An underwater vehicle is levelled with loose weights under its flooded nose dome. Design the coarse step: 130 to 150 g of weight in sea water, to be added or taken off on deck. A normal vehicle leaves with one, so ten a year.

The weights stack on the bulkhead's front face. Seen from the hull's axis, with y to port and z up, two M5 studs stand at y ±42, z -52, with room for a 35 mm stack under their nuts. Hexagon pillars, 7 mm across flats, pass at (±17, -42). An echo sounder sits on the axis, 28 mm thick beside the stack; further forward it widens to 45 mm, and the weights must pass that head on their way in. A depth gauge's 23 mm head sits at (-50, 0), and a zinc anode, 17 mm across flats, at (58, 0). The dome's inside is a sphere of 95 mm radius, centred 8 mm behind the bulkhead's face.

The lower the weight sits, the better the vehicle stays upright. It lies in sea water for good.

I want the mass low and the plate thin, so that many fit on the studs. Stainless 316 is dense, and a flat plate needs only a laser. Left in sea water it would corrode in the crevices between plates and under the nuts, so it relies on the bulkhead's zinc anode, which must be renewed before it is used up. Tumbling takes off the burrs for bare hands on deck, and passivating follows.

The outline is the lower part of an 82 mm radius disc, cut off straight at z -24. That stays under the gauge and the anode, and passes under the sounder's head with 1.5 mm to spare. With a full 35 mm stack the dome's inner radius at the front plate is √(95² - 43²) = 84.7 mm, so 82 still clears it.

The area is about 6500 mm². At 3 mm thick the plate weighs 156 g, or 136 g in sea water, inside the range asked for.

Two 5.5 mm holes drop over the studs, and two of 9.5 mm pass the pillars, which are 8.1 mm over their corners. The corners have a 3 mm radius.

CAD program (OpenSCAD, mm):

```openscad
// Trim weight, its back face at z = 0. From the hull's axis x runs to port, y up and z to the bow.

$fn = 360;

HULL_R = 100;
DOME_SCREWS = [[0, 43], [-17, -42], [17, -42]];
TRIM = 3;
TRIM_R = 82;
TRIM_TOP = -24;
TRIM_STUD_AT = [42, -52];
CORNER_R = 3;

module plan() {
    difference() {
        offset(r = CORNER_R) offset(delta = -CORNER_R)
            intersection() {
                circle(TRIM_R);
                translate([-HULL_R, TRIM_TOP - HULL_R])
                    square([2 * HULL_R, HULL_R]);
            }
        for (i = [1, 2])
            translate(DOME_SCREWS[i])
                circle(4.75);  // for the dome's pillars
        for (side = [-1, 1])
            translate([side * TRIM_STUD_AT[0], TRIM_STUD_AT[1]])
                circle(2.75);
    }
}

linear_extrude(TRIM)
    plan();
```
